Service staff need to see when the robot's main swing stands at zero. Please design the pointer on the fixed side.

It sits on a vertical milled flat, 41 mm wide and 51 high. Measured up from the flat's lower edge, two M4 threads lie at 9 mm, 14 mm apart and central. The turning housing begins at 57 mm. It carries a drilled dot of 3 mm, centred at 63 mm, on a face that stands 1 mm further out than the flat. A stop dog hangs from the housing and sweeps past in front of the flat: its foot reaches down to 47 mm and passes 4 mm out from the flat, and its pin reaches down to 12 mm and passes 9 mm out. The pointer and its screws must never touch housing or dog as they swing past.

It carries no load, but gets dust, splashes and the odd wipe with a rag. It should stand out against white paint. 300 a year.

A pointer without load can be a flat piece of sheet. I use 1.52 mm DC01, laser-cut in one pass with its holes, then tumbled and powder coated black to show against the white.

The plate is 26 mm wide, which leaves more than 7 mm of flat on each side, and 50 mm long. Its top ends at 53 mm, 4 mm short of the turning housing, so it can't rub there even though its face stands slightly proud of the dot's. The stop dog passes in front: its foot clears the plate by about 2 mm, and its pin clears the 4 mm high heads of the M4 screws by about 3 mm.

The reading edge is a V notch, 4 mm wide and 4 deep, in the middle of the top. The eye centres the 3 mm dot over it. Two 4.5 mm holes fit the M4 threads, and their play lets the notch be nudged into line before the screws are tightened. The lower corners are rounded to 2 mm, and the upper ones stay square beside the notch.

The model, in OpenSCAD:

```openscad
// J1 zero plate. The origin lies on its back, midway between the screws and 9 mm above the flat's lower edge; y points up and z out of the flat.

$fn = 96;

clear = 4.5;  // ISO 273, M4
t = 1.52;
width = 26;
length = 50;
screw = 7;  // from the middle to each screw
corner = 2;
notch = [4, 4];  // width, depth
eps = 0.01;

// The screws lie 6 from one end; the other has the notch that is read.
top = length - 6;

module zero_outline() {
    difference() {
        hull() {
            for (x = [corner - width / 2, width / 2 - corner])
                translate([x, corner - 6])
                    circle(r = corner);
            translate([-width / 2, 0])
                square([width, top]);
        }
        polygon([
            [0, top - notch[1]],
            [notch[0] / 2, top],
            [notch[0] / 2, top + eps],
            [-notch[0] / 2, top + eps],
            [-notch[0] / 2, top]
        ]);
    }
}

module zero_holes() {
    for (x = [-screw, screw])
        translate([x, 0, -eps])
            cylinder(d = clear, h = t + 2 * eps);
}

difference() {
    linear_extrude(height = t)
        zero_outline();
    zero_holes();
}
```
